- Carries the hopper of a sweet dispenser over its turning feed disc.
- Datum: the disc's axis.
- The disc, 84 mm across, turns 0.5 mm below this part. Its pockets reach out to radius 41, and sweets must not be nipped at any edge above them.
- On top: a hopper cone, 82 mm inside and 101.6 outside at its foot, with three M3 threads at radius 46.5, 120° apart from +X. A loose pipe, 110 outside and 103.6 inside, stands round it.
- A thin upright wiper, 14 mm from the axis, rests its two feet here, between 37.5 and 44.5 mm either side of the middle.
- Below: a ring of 100 mm bore, 128 outside. Three M4 rods at radius 60, at −58°, 62° and 182°, clamp the stack.
- It is washed, and sweets brush past it.
- One a year.

This part gets wet, and MDF would swell, so I laser-cut it from 3 mm acetal, which is slippery and wipes clean.

The opening sets everything else. At 86 mm it is wider than the 84 mm disc, so no edge of the hood crosses a pocket, and it sits 2 mm back from the cone's own edge. A bigger hole would take the floor from under the wiper: at 14 mm from the axis the opening ends 40.7 mm from the middle, which leaves each foot 3.8 mm to stand on.

The cone's screws come up from below through 3.4 mm holes at radius 46.5. Their heads fit between the disc's rim at 42 and the ring's bore at 50. The web between these holes and the opening is 1.8 mm.

The outside is 128 mm, flush with the stack, with 4.5 mm holes for the rods. The loose pipe stands on the plain face between.

CAD program (build123d, mm):

```python
"""Hood. Carries the hopper cone. Its mouth is wider than the disc, so no edge of it crosses the pockets."""

import math
from build123d import *

THIN = 3
M3_HOLE = 3.4
M4_HOLE = 4.5
COLLAR_D = 128
ROD_R = 60
ROD_ANGLES = (-58, 62, 182)
MOUTH_D = 86
CONE_SCREW_R, CONE_SCREWS = 46.5, 3


def polar(r, angle):
    return r * math.cos(math.radians(angle)), r * math.sin(math.radians(angle))


def collar_sketch(bore=0):
    """One layer of the collar, with the holes for its three rods."""
    with BuildSketch(mode=Mode.PRIVATE) as layer:
        Circle(COLLAR_D / 2)
        if bore:
            Circle(bore / 2, mode=Mode.SUBTRACT)
        with Locations(*[polar(ROD_R, a) for a in ROD_ANGLES]):
            Circle(M4_HOLE / 2, mode=Mode.SUBTRACT)
    return layer.sketch


with BuildPart() as hood:
    with BuildSketch():
        add(collar_sketch(MOUTH_D))
        with PolarLocations(CONE_SCREW_R, CONE_SCREWS):
            Circle(M3_HOLE / 2, mode=Mode.SUBTRACT)
    extrude(amount=THIN)

result = hood.part
```
